A hand-held hoist control has a front shell and a rear cover. This part lies between them and takes the cable end and the hanging load.

Datum: centre of the joint; x towards the lower end, y across, z to the front.
- Shells: outline 310 × 78 mm, rims at z ±5. Tongues 1.4 mm wide, 1.5 mm inside the outline, end at z ±3 and press 2 mm gaskets by a quarter.
- Six 3.9 mm cover screws at x 0 and ±120, y ±32, shielded from 230 V wiring; shell sockets 7.4 mm wide, 3 mm deep.
- Contact plate on z 0: 2.9 mm screws at x -76, 14, 104, y ±30. Front shell: the same screws at x ±60, y ±30.
- Cable sleeve, 35 mm diameter, flange seated at x -146; 3.5 mm screws from outside at y ±24.
- Support wire up to 4 mm, pulling 200 N along x.
- Lower end: closed place for a size 22 device (IEC 60947-5-1).
- Rain, -25 to +40 °C. 30,000 a year.

The part has to be stiff, carry 200 N and stand next to live wiring, so I take flame-retardant glass-filled nylon. It is injection moulded, parted at z 0, with slides for collar, port, drain slots and eye.

A solid band 10 mm high would sink and warp. I make it an H, with legs of about 1.5 mm and a 3 mm web. The groove floors then lie at z ±1.5, which leaves 1.5 mm for each 2 mm gasket.

The collar is 42 mm outside, about 3 mm thick round the sleeve, 2.3 mm at the drain slots and 1.8 mm under the gasket grooves. The eye has an 8 mm hole with 5 mm beside it, about 5.7 mm thick: 200 / (2 × 5 × 5.7) = 3.5 MPa.

Tubular spigots, 6.6 mm across, carry the cover screws 3 mm into the shells' sockets and keep them away from the wires. Slots let rain out of the gland screws' bores. The port is closed by a 1.2 mm disc, and a groove round it leaves 0.4 to 0.5 mm to break.

CAD program (CadQuery, mm):

```python
"""Frame. The black band, in one piece with the collar, the eye and the bottom port."""

from math import cos, radians, tan
import cadquery as cq

LENGTH, WIDTH, BOW, CORNER = 310, 78, 5, 16
FRONT = 33.5
BAND, BAND_PROUD, SIDE_DRAFT = 5, 0.5, 2
WALL = 3
BAND_INSET = 5
DRAFT = 0.6
GROOVE = (1, 3.5)
WEB = 1.5
SADDLE_GROOVE = 1.6
SQUEEZE = 0.5
END_INSET = 0.5
COVER_SCREWS = [(x, y) for x in (-120, 0, 120) for y in (-32, 32)]
SPACER_R = 3.7
COVER_HOLE = 4.5
SPIGOT_R = 3.3
SPIGOT_H = 3
COLLAR_END, COLLAR_R, LUG_END, LUG_Y, LUG_R, DRAIN_X = -181.5, 21, -177, 24, 6.5, -166.7
DRAIN = (3.4, 9)
GLAND_SCREW_X = -172
GLAND_HOLE = 3.9
GLAND_HEAD = 7
EYE_X, EYE_Z, EYE_R, EYE_T, EYE_HOLE = -172, 26.5, 9, 6, 8
SLEEVE_R = 17.5
SEAT_X = -146
PORT_PROUD, PORT_W, PORT_H, PORT_SLOPE, PORT_RIM, PORT_RING, PORT_HOLES = 0.3, 45, 30, 4, 1.3, 14, (34, 20.5)
PORT_BACK, PORT_PANEL, PORT_DEPTH, KNOCK_OUT_T, PORT_NUT_ROOM = 147.5, 6, 5.5, 1.2, 29
PORT_RAMP, SKIN = (63, 35), 1.1  # width and slope of the gasket's way over the port, and the shell's wall before it
PORT_X = LENGTH / 2 + PORT_PROUD
PITCH, STOP_X = 30, -76
STATIONS = [STOP_X + PITCH * i for i in range(7)]
HOLE_D = 22.4
NOTCH_W = 3.2
NOTCH_ACROSS = 24.1
EAR_Y = 30
CARRIER_SCREWS = [(x, y) for x in STATIONS[::3] for y in (-EAR_Y, EAR_Y)]
SHELL_SCREWS = [(x, y) for x in (-60, 60) for y in (-EAR_Y, EAR_Y)]
SMALL_HOLE = 3.2
SMALL_PILOT = 2.4
SMALL_BOSS = 6.2
EAR_BOSS_H = 11


def span(u0, u1, v0, v1):
    """A rectangle between its edges."""
    return cq.Workplane().center((u0 + u1) / 2, (v0 + v1) / 2).rect(abs(u1 - u0), abs(v1 - v0)).val()


def drafted(outline, height, taper):
    """A prism that narrows upward by the taper and keeps its corners sharp."""
    top = outline.offset2D(-height * tan(radians(taper)), "intersection")[0]
    return cq.Solid.makeLoft([outline, top.moved(cq.Location((0, 0, height)))], True)


def cones(places, bottom, top, height):
    """Cones that stand on the points of a workplane."""
    return places.eachpoint(lambda loc: cq.Solid.makeCone(bottom, top, height).moved(loc), True)


def plan(inset, shorter=0):
    """A rounded rectangle whose ends bow outward."""
    x, y = LENGTH / 2 - shorter - BOW, WIDTH / 2
    outline = (
        cq.Workplane()
        .moveTo(x, -y)
        .threePointArc((x + BOW, 0), (x, y))
        .lineTo(-x, y)
        .threePointArc((-x - BOW, 0), (-x, -y))
        .close()
        .val()
    )
    outline = outline.fillet2D(CORNER, outline.Vertices())
    return outline.offset2D(-inset)[0] if inset else outline


def collar_outline(grow=0):
    return cq.Sketch().circle(COLLAR_R + grow).slot(2 * LUG_Y, 2 * (LUG_R + grow)).clean()


def port_outline(grow=0, width=PORT_W, slope=PORT_SLOPE):
    y, z = width / 2 + grow / cos(radians(slope)), PORT_H / 2 + grow
    top = y - z * tan(radians(slope))
    return (
        cq.Sketch()
        .polygon([(y, 0), (top, z), (-top, z), (-y, 0), (-top, -z), (top, -z), (y, 0)])
        .vertices(">Y or <Y")
        .fillet(max(2.5 + grow, 0.8))
        .reset()
    )


def port_ramps(grow, inset):  # they lead the gasket over the port at a slope that the tongue presses without wiping
    return (
        cq.Workplane("YZ", origin=(PORT_BACK - 2 * WALL, 0, 0))
        .placeSketch(port_outline(grow, *PORT_RAMP))
        .extrude(PORT_H)
        .intersect(drafted(plan(inset), PORT_H, DRAFT))
    )


def saddle(half, grow):
    """The joint between frame and shells: flat along the band, rising over collar and port."""
    collar = cq.Workplane("YZ", origin=(SEAT_X + WALL, 0, 0)).placeSketch(collar_outline(grow)).extrude(-WIDTH)
    bottom = cq.Workplane("YZ", origin=(PORT_BACK - WALL, 0, 0)).placeSketch(port_outline(grow)).extrude(WIDTH)
    return (
        cq.Workplane()
        .box(2 * LENGTH, 2 * WIDTH, 2 * half)
        .union(collar)
        .union(bottom)
        .union(port_ramps(grow, SKIN))
    )


def seal_track(insets, lift):
    """A wall round the outline that starts `lift` above the floor of the gasket groove."""
    return (
        cq.Workplane(obj=drafted(plan(insets[0], END_INSET), COLLAR_R + SQUEEZE, -DRAFT))
        .cut(drafted(plan(insets[1], END_INSET), COLLAR_R + SQUEEZE, DRAFT))
        .cut(saddle(WEB + lift, lift - SADDLE_GROOVE))
    )


def collar_bores():  # for the sleeve and the gland screws
    start = COLLAR_END - 10
    sleeve = cq.Workplane("YZ", origin=(start, 0, 0))
    screws = cq.Workplane("YZ", origin=(start, 0, 0)).pushPoints([(-LUG_Y, 0), (LUG_Y, 0)])
    return (
        cones(sleeve, SLEEVE_R + 0.5, SLEEVE_R + 0.05, SEAT_X - start)
        .union(cones(screws, GLAND_HOLE / 2 + 0.5, GLAND_HOLE / 2, SEAT_X - start))
        .union(cones(screws, GLAND_HEAD / 2 + 0.2, GLAND_HEAD / 2, GLAND_SCREW_X - start))
    )


def drain(side):  # lets the rain out of a gland screw's bore
    plane = cq.Plane((DRAIN_X, side * (LUG_Y - GLAND_HOLE), 0), (1, 0, 0), (0, side, 0))
    return drafted(cq.Workplane().rect(*DRAIN).val(), 2 * LUG_R, -DRAFT).moved(plane.location)


def port_pockets(rim, ring):
    boss = cq.Face.makeFromWires(cq.Workplane().rect(10, 10).val())
    boss = boss.fillet2D(3, boss.Vertices())
    return (
        port_outline(-rim)
        .circle(ring, mode="s")
        .rarray(PORT_HOLES[0] + 4, PORT_HOLES[1] + 4, 2, 2)
        .each(lambda loc: boss.moved(loc), mode="s")  # corner bosses
        .reset()
        .clean()
    )


port = cq.Plane((PORT_X, 0, 0), (0, 1, 0), (-1, 0, 0))

ends = (
    cq.Workplane("YZ", origin=(SEAT_X, 0, 0))
    .placeSketch(collar_outline())
    .extrude(LUG_END - SEAT_X)
    .intersect(drafted(span(LUG_END, 0, -WIDTH, WIDTH), FRONT, 1))
    .union(cq.Workplane("YZ", origin=(COLLAR_END, 0, 0)).circle(COLLAR_R).extrude(SEAT_X - COLLAR_END))
    .union(cq.Workplane("YZ", origin=(PORT_BACK, 0, 0)).placeSketch(port_outline()).extrude(PORT_X - PORT_BACK))
    .intersect(cq.Workplane().box(2 * LENGTH, 2 * WIDTH, WIDTH, centered=(True, True, False)))
    .cut(drafted(span(SEAT_X, PORT_BACK, -WIDTH, WIDTH), FRONT, -DRAFT))
)

foot_h, foot = EYE_Z - SLEEVE_R - 1, EYE_R + 0.3
foot_top = foot - foot_h * tan(radians(SIDE_DRAFT))
eye_sides = drafted(span(EYE_X - 1.5 * EYE_R, EYE_X + 1.5 * EYE_R, -EYE_T / 2, EYE_T / 2), 3 * EYE_R, 1)
eye = (
    cq.Workplane("XZ", origin=(EYE_X, 0, EYE_Z))
    .circle(EYE_R)
    .extrude(EYE_T, both=True)
    .polyline([(-foot, -foot_h), (foot, -foot_h), (foot_top, 0), (-foot_top, 0)])
    .close()
    .extrude(EYE_T, both=True)
    .moveTo(0, 0)
    .circle(EYE_HOLE / 2)
    .cutThruAll()
    .intersect(eye_sides.moved(cq.Location((0, 0, SLEEVE_R))))
)

nut_seat = span(0, PORT_X - PORT_PANEL, -PORT_NUT_ROOM / 2, PORT_NUT_ROOM / 2)  # seat for a ring nut
cover_screws = cq.Workplane().pushPoints(COVER_SCREWS)
frame = (
    port_ramps(0, SKIN + END_INSET)
    .union(drafted(plan(-BAND_PROUD), BAND, 1))
    .cut(drafted(plan(BAND_INSET, END_INSET), PORT_H, -1))
    .cut(cq.Workplane("YZ", origin=(PORT_X, 0, 0)).rect(2 * WIDTH, 2 * PORT_H).extrude(WALL))
    .union(ends)
    .cut(drafted(nut_seat, PORT_H, -DRAFT))
    # spacers between the shells' bosses
    .union(cones(cover_screws, SPACER_R, SPACER_R - 0.1, BAND))
    .union(cones(cover_screws, SPIGOT_R + 0.05, SPIGOT_R - 0.05, BAND + SPIGOT_H))
    .cut(cones(cover_screws, COVER_HOLE / 2, COVER_HOLE / 2 + 0.1, BAND + SPIGOT_H))
    .cut(seal_track(GROOVE, 0))
    .mirror("XY", union=True)
    .union(eye)
)

for x, y in CARRIER_SCREWS + SHELL_SCREWS:  # webs to the bosses for carrier and front shell
    end = WIDTH / 2 - BAND_INSET + 0.7
    frame = frame.union(drafted(span(x - 1.8, x + 1.8, y, end if y > 0 else -end), BAND - 0.5, 1))

carrier_screws = cq.Workplane().pushPoints(CARRIER_SCREWS)
shell_screws = cq.Workplane().pushPoints(SHELL_SCREWS)
frame = (
    frame.union(cones(carrier_screws, SMALL_BOSS / 2 + 0.1, SMALL_BOSS / 2 - 0.05, EAR_BOSS_H))
    .cut(cones(carrier_screws, SMALL_PILOT / 2 - 0.05, SMALL_PILOT / 2 + 0.08, EAR_BOSS_H))
    .union(cones(shell_screws, SMALL_BOSS / 2 + 0.1, SMALL_BOSS / 2, BAND))
    .cut(cones(shell_screws, SMALL_HOLE / 2, SMALL_HOLE / 2 + 0.1, BAND))
    .cut(collar_bores())
    .cut(drain(1))
    .cut(drain(-1))
)

frame = frame.cut(
    cq.Workplane(port)
    .placeSketch(port_pockets(PORT_RIM, PORT_RING))
    .extrude(PORT_DEPTH)
    .cut(cq.Workplane().add(plan(0)).toPending().extrude(PORT_H, both=True))
)
for pocket in port_pockets(2 * PORT_RIM, PORT_RING + 0.2).rect(PORT_RING * 4 / 3, PORT_H, mode="s").clean():
    frame = frame.cut(drafted(pocket.outerWire(), PORT_PANEL - KNOCK_OUT_T, DRAFT).moved(port.location))

# knock-out for a 22 mm device, with a break groove round it
floor = cq.Plane((PORT_X - PORT_DEPTH, 0, 0), (0, 1, 0), (1, 0, 0))
hole_top = HOLE_D / 2 + PORT_DEPTH * tan(radians(DRAFT))
notch = span(0, NOTCH_ACROSS - HOLE_D / 2, -NOTCH_W / 2, NOTCH_W / 2)  # IEC 60947-5-1 size 22 with its notch
port_screws = cq.Workplane(port).rarray(*PORT_HOLES, 2, 2)
frame = (
    frame.cut(cones(cq.Workplane(floor), HOLE_D / 2, hole_top, PORT_DEPTH))
    .cut(drafted(notch, PORT_DEPTH, -DRAFT).moved(floor.location))
    .union(cones(cq.Workplane(floor), HOLE_D / 2 - 0.3, HOLE_D / 2 - 1, KNOCK_OUT_T + PORT_DEPTH - PORT_PANEL))
    .cut(cq.Workplane(port).circle(PORT_RING - PORT_RIM).extrude(0.4))
    .cut(cq.Workplane(port).rarray(*PORT_HOLES, 2, 2).circle(1.8).extrude(1.8))
    .cut(cones(port_screws, 1.5, 1.4, PORT_DEPTH))
)

result = frame
```
